Design the base of the upright that carries the arms, tray and head of a serving robot. The upright is a square steel tube, 40 x 40 x 2 mm, which is welded on centrally.

Below lies a 4 mm steel deck with four 9 mm holes on an 80 mm square, centred under the tube. M8 x 12 screws come up through them from below; once the robot is built nobody can hold a nut on top. Around the tube's axis a square of 140 mm is free on the deck.

The load is a bending moment of 87 N m, from a full tray plus a push at the shoulders. Tube and foot are powder coated together after welding, so the closed tube must be able to breathe. Dry indoor use. 100 a year.

The moment has to get from a 40 mm tube into four screws 80 mm apart, with no nuts. A flat plate with threads in it is the simplest way: mild steel, which welds well, laser-cut and then tapped.

Thickness comes from the thread. An M8 x 12 screw has 8 mm left after the deck, so an 8 mm plate uses all of it. Strength then follows: 87 N m over 80 mm pulls about 540 N on each of two screws. They sit 20 mm outside the tube's face, which bends the 110 mm wide plate to about 19 MPa.

The plate is 110 mm square, so each thread has 15 mm to the edge, and its corners are rounded to 10 mm. A 12 mm hole in the middle lets the tube breathe during welding and in the coating oven.

CAD program (FreeCAD, mm):

```python
"""Spine foot."""

import FreeCAD as App
import Part
from FreeCAD import Vector

FOOT = 110
FOOT_HOLES = 80
END_T = 8


def corners(w, h, at=(0, 0)):
    """The corners of a hole pattern; two of them if one side is 0."""
    return sorted({(at[0] + a * w / 2, at[1] + b * h / 2) for a in (-1, 1) for b in (-1, 1)})


size = (FOOT, FOOT)
r = 10
thick = END_T
d = 8
holes = corners(FOOT_HOLES, FOOT_HOLES)

plate = Part.makeBox(*size, thick, Vector(-size[0] / 2, -size[1] / 2, 0))
plate = plate.makeFillet(r, [e for e in plate.Edges if e.BoundBox.ZLength > thick / 2])

cutters = [Part.makeCylinder(6, thick + 2, Vector(0, 0, -1))]  # vents the tube
for x, y in holes:
    cutters.append(Part.makeCylinder(d / 2, thick + 2, Vector(x, y, -1)))

result = plate.cut(cutters)
Part.show(result)
```
